Two flat steel lever ends, each 4.9 mm wide, turn together on a 2 mm rivet in a small cosmetic hand tool, with 1.3 mm between their facing sides. Something on the rivet must stop a sideways finger load of about 3 N from springing them together, without clamping them; it is slid in edgewise before the rivet, has to stay clear of a 1.6 mm cross-wire 9 mm from the rivet's axis, gets wet, and is needed 500,000 times a year.

A plain ring does this job, and the rivet keeps it captive. It is 1.2 mm thick, which leaves 0.05 mm on each side in the 1.3 mm gap: the flats bear on it almost at once but still turn freely. The 2.1 mm bore clears the 2 mm rivet.

I make it 5 mm across. That supports the full 4.9 mm width of the flats and stays far from the cross-wire. It also leaves a rim of 1.45 mm, wider than the strip is thick, so the ring can be pierced and blanked cleanly from 304 strip. Tumbling takes off the burr, which would otherwise use up the small side play. Both faces are alike, so it can't go in the wrong way round.

The model, in CadQuery:

```python
"""Spacer. A ring between the lever's flats, about its own middle."""

import cadquery as cq

PIVOT_HOLE = 2.1
SPACER_D, SPACER_T = 5, 1.2  # on the rivet, it keeps a sideways finger load from springing the flats together

spacer = (
    cq.Workplane("XY")
    .circle(SPACER_D / 2)
    .circle(PIVOT_HOLE / 2)
    .extrude(SPACER_T / 2, both=True)
)

result = spacer
```
